Turning this dial sets how brown a waffle gets. It sits on the 6 mm D shaft of a rotary encoder, 4.5 mm over the flat, whose flat runs from z 2 to the tip at z 13; z is measured outward from the face of the appliance's front panel. The encoder's threaded neck is 7 mm wide and ends at z −1. Round the shaft the panel has a 23.4 mm hole, with the sheet's rear face at z 0.65, and the panel goes on after the dial. Behind lies a frame with its face at z −4.1. The dial must not come off in the user's hand, needs no marks of its own because the display shows the setting, and should look like bright metal. 60,000 a year.

Bright metal looks at low weight mean chrome-plated ABS, moulded with a hollow back to keep the walls near 2 mm and the front from sinking. Where the hub joins the 2 mm front, behind a bright face, it should be no more than about 60% of the front, 1.2 mm, or a sink mark shows in the chrome. A round hub of 4.7 mm radius would be 1.7 mm thick there, and 3.2 mm beside the bore's flat. The hub's outer radius at the front is therefore 4.15 mm, and its outside has a flat too, parallel to the bore's and 2.65 mm from the axis there, which leaves about 1.2 mm all round. Draft thins this to 0.9 mm at the hub's open end.

The body is 22 mm across and stands 15 mm out, enough for two fingers, and clears the panel's hole by 0.7 mm all round. At its back a 25.2 mm flange lies behind the 23.4 mm hole. The knob therefore cannot be pulled out, however loose its press fit becomes. The flange stays about 1 mm off the sheet and 2.1 mm off the frame, so it rubs on neither.

The hub's bore is D-shaped, so the flat carries the torque. Its last 5 mm, at 5.93 mm, grips the 6 mm shaft. The 5 mm before that start at 6.08 mm and guide the knob straight. The hub begins at z 3, clear of the encoder's neck.

The model, in OpenSCAD:

```openscad
// Browning knob. The flat of the shaft turns it; its flange lies behind the front panel.

$fn = 96;

KNOB_D = 22;
KNOB_FRONT = 15;
KNOB_BACK = -2;
KNOB_FLANGE = 12.6;

DIAL_TIP = KNOB_FRONT - 2;

eps = 0.01;

// A D-shaped plug of diameter d, its flat 1.5 mm in from the round, to cut the bore.
module d_shaft(d, z0, z1, draft = 0) {
    height = z1 - z0;
    flat = d / 2 - 1.5;
    intersection() {
        translate([0, 0, z0])
            cylinder(h = height, r1 = d / 2, r2 = d / 2 - height * tan(draft));
        translate([flat, 0, z0])
            rotate([0, -draft, 0])
                translate([-2 * d, -d, -d])
                    cube([2 * d, 2 * d, 3 * d]);
    }
}

r = KNOB_D / 2;

module shell() {
    rotate_extrude()
        polygon([
            [0, KNOB_FRONT], [8.7, KNOB_FRONT], [r - 0.3, KNOB_FRONT - 2.5], [r, -0.4],
            [KNOB_FLANGE - 0.03, -0.4], [KNOB_FLANGE, KNOB_BACK],
            [r - 1.8, KNOB_BACK], [r - 2.1, KNOB_FRONT - 3.3], [7.7, DIAL_TIP],
            [0, DIAL_TIP]
        ]);
}

module hub() {
    difference() {
        translate([0, 0, 3])
            cylinder(h = DIAL_TIP - 3 + eps, r1 = 3.95, r2 = 4.15);
        // a flat on the hub's outside, beside the bore's, keeps the wall thin behind the front
        rotate([90, 0, 0])
            linear_extrude(height = 10, center = true)
                polygon([
                    [2.45, 3 - eps], [2.65, DIAL_TIP + 2 * eps],
                    [5, DIAL_TIP + 2 * eps], [5, 3 - eps]
                ]);
        // seat, and a close guide behind it
        d_shaft(5.93, DIAL_TIP - 5 - eps, DIAL_TIP + 2 * eps);
        d_shaft(6.08, 3 - eps, DIAL_TIP - 5, 0.6);
    }
}

module knob() {
    union() {
        shell();
        hub();
    }
}

knob();
```
